Please design the core that carries the field of a four-pole, 50 Hz motor.

It is pressed into an iron frame with a 126 mm bore and must hold there against 24 N m. Inside it turns a rotor 79.4 mm in diameter and 110 mm long, with a radial gap of 0.3 mm.

The winding has 36 coil places. Each takes 47 enamelled wires of 0.8 mm, pulled in from the bore side, inside a 0.25 mm film liner. Bare copper should fill 35 to 50% of the place. The flux is 3.5 mWb per pole, and the iron should stay below about 1.8 T.

The core runs at up to 120 °C. We need 50,000 a year.

Alternating flux calls for thin sheet, so the core is a stack of 0.5 mm M400-50A laminations. At 50,000 stacks a year a progressive die pays, and it interlocks the sheets too.

The bore is 80 mm and the length 110 mm, to match the rotor. The outside is ground to 126.03 mm, 0.03 tight in the frame.

The teeth are parallel, 3.3 mm wide, so no part of a tooth chokes the flux. Nine teeth share a pole: 3.5 mWb over 9 x 3.3 x 110 mm, with 96% iron and a peak of π/2 times the mean, gives about 1.75 T. Behind the slots 9.8 mm of yoke carries half the flux at 1.7 T.

That leaves slots of 56 mm², which 24 mm² of copper fills to 42%. Their outer ends are round, so the liner has no sharp corner there. The mouth is 2.4 mm wide: wires pass a few at a time, and the lips still hold liner and wedge.

CAD program (CadQuery, mm):

```python
"""Stator core."""

from math import cos, radians, sin, tan
import cadquery as cq

CORE_L = 110
STATOR_D = 126
STATOR_BORE = 80
SLOTS, TOOTH_W, SLOT_IN, SLOT_OUT, SLOT_MOUTH = 36, 3.3, STATOR_BORE / 2 + 1, 50.5, 2.4
STATOR_TIGHT = 0.03
SLOT_ANGLE = radians(180 / SLOTS)


def slot(start, round_at=SLOT_OUT):
    """A stator slot along +x, between parallel teeth: square at start, round at the other end."""
    r = round_at * sin(SLOT_ANGLE) - TOOTH_W / 2
    side = (round_at - r * sin(SLOT_ANGLE), r * cos(SLOT_ANGLE))
    half = side[1] - (side[0] - start) * tan(SLOT_ANGLE)
    return (
        cq.Workplane("XY")
        .moveTo(*side)
        .lineTo(start, half)
        .lineTo(start, -half)
        .lineTo(side[0], -side[1])
        .threePointArc((round_at + r, 0), side)
        .close()
        .extrude(CORE_L)
    )


stock = 0

mouth = cq.Workplane("XY").center(STATOR_BORE / 2, 0).rect(4, SLOT_MOUTH).extrude(CORE_L)
cutter = slot(SLOT_IN).union(mouth).val()
slots = (
    cq.Workplane("XY")
    .polarArray(0, 0, 360, SLOTS)
    .eachpoint(lambda loc: cutter.moved(loc))
)

core = (
    cq.Workplane("XY")
    .circle((STATOR_D + STATOR_TIGHT) / 2 + stock)
    .circle(STATOR_BORE / 2)
    .extrude(CORE_L)
    .cut(slots)
)

result = core
```
